All cables from the control cabinet plug into this box at the foot of an industrial robot, 600 a year. It stands on a 300 mm wide bearer; measured from the bearer's centre and seen from the front, the robot's base begins 150 mm behind, and four M8 threads lie at 220 x 150 mm, their middle 12 mm forward and 40 mm to the left. Two rectangular sockets (screw pitches 130 and 83 mm) and an M16 air inlet face forward, and a third socket (103 mm) faces left. A 34 mm cable trunk leaves toward the base in a 64 mm rubber gland, 48 mm above the bearer and 25 mm to the left. Inside go a 164 x 72 mm battery holder, a 60 x 40 mm circuit board, a cable clamp and two earth screws, all reached from above. The box must keep out dust and splashes to IP54.

Two thick socket walls and 14 screw pads suit a casting. At 600 a year a die-casting tool is hard to repay, so the box is sand-cast in A356 and then faced and drilled.

It is 310 x 336 mm at the rim and 106 high, which leaves 7 mm to the base. The plain walls are 7 mm at the rim. The two socket walls are set thicker and keep about 9.5 mm at socket height after facing, for the M4 threads. The room inside has 1.5° of draft, so its sand core can be formed easily.

The pads for the fittings end 17 mm above the bearer, 10 mm over the floor. Their threads stay blind and don't open the floor to water. The box's own four M8 screws do pass through the floor, in 9 mm holes that would let in water from the joint with the bearer, so their heads are bedded in sealing compound, which is renewed whenever the box comes off. The room's corners have a 52 mm radius, which leaves metal for the lid's M6 screws outside the sealed opening. The rim is milled flat for a gasket. The lid is a 4 mm steel plate held only at its corners, 280 and 306 mm apart. A 1 mm solid rubber gasket, squeezed by 0.2 mm, would push back with about 5 N per mm of rim and bow the lid by some 2.5 mm, so the box would miss IP54 between the screws. So the gasket's designer is asked for soft closed-cell sponge, 3 mm thick, with a steel spacer 2 mm thick and 12 mm across at each screw: at about 0.9 N/mm the lid bows by some 0.45 mm of the 1 mm squeeze. The box suits both: at least 4 mm of sponge lies between each spacer and the room, and the lid's M6 x 16 screws still reach 10 mm into their threads.

The part in CadQuery (millimetres):

```python
"""Connector box.

The origin lies on the bearer's top, 12 mm in front of the bearer's centre; -X is forward and +Y is left, seen from the front.
TRUNK_Y, TRUNK_Z, POCKET_Z, BOX_Y and BOX_FLOOR count from the robot's upright axis and the floor instead.
"""

import math
import cadquery as cq

DRAFT = 1.5  # degrees, on castings
STOCK = 4  # left on cast faces for machining
PITCH = {3: 0.5, 4: 0.7, 5: 0.8, 6: 1, 16: 2}


def corners_of(width, height, x=0, y=0):
    return [(x + i * width / 2, y + j * height / 2) for i, j in ((1, 1), (-1, 1), (-1, -1), (1, -1))]


def oblong(width, height, radius):
    return cq.Sketch().rect(width, height).vertices().fillet(radius)


def boss(d, height):
    """A cast boss that is d across at its top, which lies at the origin."""
    profile = [(0, -height), (d / 2 + height / 12, -height), (d / 2, 0), (0, 0)]
    return cq.Workplane("XZ").polyline(profile).close().revolve(360, (0, 0, 0), (0, 1, 0))


def placed(shape, plane, points):
    """Copies of a shape at points in the plane."""
    return cq.Workplane(plane).pushPoints(points).eachpoint(lambda loc: shape.val().moved(loc), True)


def tapped(plane, points, size, depth):
    """Tapped holes that enter the plane, with the drilled holes below their threads."""
    r = round(size - PITCH[size], 2) / 2
    drilled = depth + 3 * PITCH[size]
    profile = [(0, 0), (size / 2, 0), (size / 2, -depth), (r, -depth), (r, -drilled),
               (0, -drilled - r * math.tan(math.radians(20)))]
    hole = cq.Workplane("XZ").polyline(profile).close().revolve(360, (0, 0, 0), (0, 1, 0))
    return placed(hole, plane, points)


def thread_depth(size, length, grip):
    return math.ceil(length - grip + 2 * PITCH[size])


def level(z):
    return cq.Plane((0, 0, z), (1, 0, 0), (0, 0, 1))


TRUNK_Y, TRUNK_Z, TRUNK_HOLE = -110, 134, 64  # the harness enters the base
POCKET_SIZE = (300, 80, 330)
POCKET_Z = 46
BOX_Y = -135
BOX_SIZE = (304, 330, 106)
BOX_WALL = 7
BOX_FLOOR = POCKET_Z + POCKET_SIZE[1] / 2
BOX_PAD = 17  # height of the pads in the box
BOX_PANEL = -BOX_SIZE[0] / 2 + 2
SOCKET_Z = 52
INLET_Y = -129

# EN 175301-801 panel housings: the distance of their screws, and their faces
SOCKETS = {
    "Power": (130, cq.Plane((BOX_PANEL, 55, SOCKET_Z), (0, 1, 0), (-1, 0, 0))),
    "Wrist": (103, cq.Plane((-20, BOX_SIZE[1] / 2 - 2, SOCKET_Z), (1, 0, 0), (0, 1, 0))),
    "Signal": (83, cq.Plane((BOX_PANEL, -66, SOCKET_Z), (0, 1, 0), (-1, 0, 0))),
}
PANEL_FACE = cq.Plane((BOX_PANEL, -6, SOCKET_Z + 3), (0, 1, 0), (-1, 0, 0))
INLET_FACE = cq.Plane((BOX_PANEL, INLET_Y, SOCKET_Z + 14), (0, 1, 0), (-1, 0, 0))

BOX_SCREWS = corners_of(220, 150, 0, 40)  # through the floor, so their heads are bedded in sealing compound
LID_SCREWS = corners_of(280, 306)

# Screws on the pads: size, length, grip and points
BOX_MOUNTS = [
    (6, 60, 52, [(95, TRUNK_Y - BOX_Y - 26), (95, TRUNK_Y - BOX_Y + 26)]),  # DIN 3015-1 group 5
    (5, 10, 2, [(10, 110), (-95, -5)]),  # earth and screens
    (4, 10, 3, [(45 - 76, -100), (45 + 76, -100)]),  # battery
    (3, 8, 1.6, corners_of(50, 30, -74, -105)),  # board
]

# The cast skin, widest at its top
top = BOX_SIZE[2] + STOCK
box = (
    cq.Workplane("XY")
    .placeSketch(oblong(BOX_SIZE[0] + 6, BOX_SIZE[1] + 6, 24))
    .extrude(top, taper=DRAFT)
    .mirror("XY")
    .translate((0, 0, top))
)

# The room inside, with thicker walls under the sockets
room = (
    cq.Workplane("XY")
    .placeSketch(oblong(BOX_SIZE[0] - 2 * BOX_WALL, BOX_SIZE[1] - 2 * BOX_WALL, 52))
    .extrude(top - BOX_WALL, taper=DRAFT)
    .faces(">Z")
    .edges()
    .fillet(5)
    .mirror("XY")
    .translate((3, -3, top))
)
box = box.cut(room)
box = box.cut(cq.Workplane(level(BOX_SIZE[2])).rect(340, 366).extrude(STOCK + 1))

# A pad for each screw
for size, length, grip, points in BOX_MOUNTS:
    box = box.union(placed(boss(2.5 * size + 1.5, 11), level(BOX_PAD), points))
box = box.union(placed(boss(24, 10).faces(">Z").edges().fillet(2), level(BOX_PAD), BOX_SCREWS))

# Screw holes in the floor and under the lid
for size, length, grip, points in BOX_MOUNTS:
    box = box.cut(tapped(level(BOX_PAD), points, size, thread_depth(size, length, grip)))
box = (
    box.copyWorkplane(cq.Workplane(level(BOX_PAD)))
    .pushPoints(BOX_SCREWS)
    .cboreHole(9, 15, 5)
)
box = box.cut(tapped(level(BOX_SIZE[2]), LID_SCREWS, 6, thread_depth(6, 16, 4)))

# Flats for the sockets
box = box.cut(cq.Workplane(PANEL_FACE).placeSketch(oblong(278, 62, 11)).extrude(6))
box = box.cut(cq.Workplane(SOCKETS["Wrist"][1]).placeSketch(oblong(130, 56, 11)).extrude(6))

# Windows and screw holes of the sockets
for pitch, face in SOCKETS.values():
    window = cq.Workplane(face).workplane(offset=-14).placeSketch(oblong(pitch - 22, 36, 7)).extrude(14)
    box = box.cut(window).cut(tapped(face, corners_of(pitch, 32), 4, 19))

# Inlet
box = box.cut(tapped(INLET_FACE, [(0, 0)], 16, 18))

# Hole for the harness
trunk = (
    cq.Workplane("YZ", origin=(BOX_SIZE[0] / 2 + 3, TRUNK_Y - BOX_Y, TRUNK_Z - BOX_FLOOR))
    .circle(TRUNK_HOLE / 2)
    .extrude(-12)
)
box = box.cut(trunk)

result = box
```
